The user opens a hot barbecue lid with this handle, bare-handed. It bridges a hollow in the lid's front. Datum: midway between the two fixing faces; x along the handle, y towards the lid, z up; mm.

- Fixings: at x ±115, y 0. Each is a blind brass M4 thread, 6.3 across and 8.5 long, flush with the face, against a heat-proof spacer 10 across and 4 thick. The lid's seat is behind it: a flat pad 10.4 wide that stands up to 3.5 proud of the hollow's wall and runs down to the rim, where it is 11.5 wide.
- Hollow: a wall of radius 411 about an upright axis at y -389, leaning 5 degrees. Keep 2 clear of it.
- The front carries on the lid's dome: radius 230 about y 182, height 138, centred at z -19.
- The lid's rim is at z -16; nothing may hang below it.
- Lid about 230 °C; fixings perhaps 140 °C.
- Opening force up to 25 N; outdoors.
- 20,000 a year.

Heat decides the material. Phenolic bears about 150 °C, doesn't melt and conducts poorly. It is pressed over the two brass threads, which then can't pull out of a brittle screw hole.

The handle is a band about 256 mm long and 31 mm high, with a pad at each end. Its front is cut to the dome, so the closed lid keeps one outline. Its back is a plain curve of 220 mm radius. That leaves about 60 mm behind the middle and 134 mm between the finger stops, enough for a gloved hand.

Only the spacers touch the lid's side. The pads are 13 mm across and end at the fixing faces, 4 mm from the lid's seats, so air surrounds the 10 mm spacers. The band's ends come nearest to the wall, and keep at least 2.4 mm clear of it. At least 3.4 mm of phenolic remains between each thread and the curved front, and 4 mm straight ahead. Round each thread the pad is 3.3 mm thick. The underside lies at least 0.5 mm above the rim.

A bare hand grips the band, and sharp edges would hurt it, so the lower long edges are rounded 2 mm and the band's other edges 1 mm. Carried on to the hollow's edge, the upper ends would run out to edges of about 55 degrees, too thin to round. So the band stops 7 to 9 mm short of that edge at each end, square to its own curve.

The ends get hot. Phenolic 4 mm thick passes about 90 W/m²K and the air takes away only about 12, so over a thread at 140 °C the front stays well above 100 °C. Finger stops 8 mm high, moulded on the band's back at x ±70, keep the hand in the middle. Along the band the threads' heat falls to about a third every 10 mm, so little of it reaches the stops. They don't cool the ends: the front there still burns a hand that is laid on it, and the manual must warn of that.

The part in build123d (millimetres):

```python
"""Handle. Its sizes are measured from the dome's axis and the lid's rim; the solid is then moved to the brief's datum."""

from functools import cache
from math import radians, sqrt, tan
from build123d import *

DOWN = (Align.CENTER, Align.CENTER, Align.MAX)
BODY_R, DOME_H = 230, 135
DOME_DIP = 3  # the ellipse's centre lies past the rim, for draft
HANDLE_Z, HANDLE_H, HANDLE_R, HANDLE_ARC, HANDLE_DRAFT = 0.5, 31, 220, 68, 1  # the arc is in degrees
HANDLE_LOW_EDGE, HANDLE_EDGE = 2, 1  # roundings for a bare hand: the lower long edges, and the others
HANDLE_SCREW_X, HANDLE_PAD_R = 115, 6.5
HANDLE_SCREW_Z = HANDLE_Z + HANDLE_H / 2
HANDLE_FACE_Y = -178
MICA_SPACER = 4
HANDLE_STOP_X, HANDLE_STOP_H, HANDLE_STOP_W, HANDLE_STOP_L = 70, 8, 6, 24  # finger stops keep the hand from the hot ends
INSERT_Y = HANDLE_FACE_Y - MICA_SPACER
INSERT_D = 6.3
INSERT_L = 8.5


def slope(angle):
    return tan(radians(angle))


@cache
def handle_band():
    """The rounded band, turned about the dome's axis, so that its front is the dome's own curve and its ends are square to it."""
    front, top = BODY_R + 1, HANDLE_Z + HANDLE_H
    lean = (front - HANDLE_R) * slope(HANDLE_DRAFT)
    with BuildPart() as band:
        with BuildSketch(Plane.XZ):
            with BuildLine():
                Bezier((BODY_R, -DOME_DIP), (BODY_R, DOME_H), (0, DOME_H), weights=[1, sqrt(0.5), 1])  # a quarter ellipse
                Polyline((0, DOME_H), (0, -DOME_DIP), (BODY_R, -DOME_DIP))
            make_face()
            Polygon((HANDLE_R, HANDLE_Z + lean), (front, HANDLE_Z), (front, top), (HANDLE_R, top - lean), align=None, mode=Mode.INTERSECT)
        revolve(axis=Axis.Z, revolution_arc=HANDLE_ARC)
        fillet(band.edges().filter_by(GeomType.CIRCLE).sort_by(Axis.Z)[:2], HANDLE_LOW_EDGE)
        upper = band.edges().filter_by(GeomType.CIRCLE).sort_by(Axis.Z)[-2:]
        ends = [edge for face in band.faces().filter_by(GeomType.PLANE) for edge in face.edges()]
        fillet([*upper, *ends], HANDLE_EDGE)
    return band.part.rotate(Axis.Z, -90 - HANDLE_ARC / 2)


HANDLE = Pos(0, INSERT_Y, HANDLE_SCREW_Z)
INSERTS = [Location((s * HANDLE_SCREW_X, 0, 0), (-90, 0, 0)) for s in (-1, 1)]


@cache
def handle_blank():
    """The band with its finger stops and a pad at each end, before the threads are let in."""
    reach = 15  # far enough forward to meet the band's curve
    with BuildPart() as blank:
        with BuildSketch(Plane.XZ.offset(sqrt(HANDLE_R ** 2 - HANDLE_STOP_X ** 2) - HANDLE_STOP_H)):  # finger stops
            with Locations(*[(s * HANDLE_STOP_X, HANDLE_SCREW_Z) for s in (-1, 1)]):
                SlotOverall(HANDLE_STOP_L, HANDLE_STOP_W, rotation=90)
        extrude(amount=reach, taper=-HANDLE_DRAFT)
        fillet(blank.edges().group_by(Axis.Y)[-1], HANDLE_EDGE)
        with Locations(*[HANDLE * place for place in INSERTS]):  # pads
            Cone(HANDLE_PAD_R + reach * slope(HANDLE_DRAFT), HANDLE_PAD_R, reach, align=DOWN)
        Cylinder(HANDLE_R + 1, 3 * HANDLE_H, mode=Mode.INTERSECT)  # stops and pads root 1 mm deep in the band
        add(handle_band())
    return blank.part.moved(HANDLE.inverse())


with BuildPart() as handle:
    add(handle_blank())
    with Locations(*INSERTS):
        Cylinder(INSERT_D / 2, INSERT_L, align=DOWN, mode=Mode.SUBTRACT)

result = handle.part
```
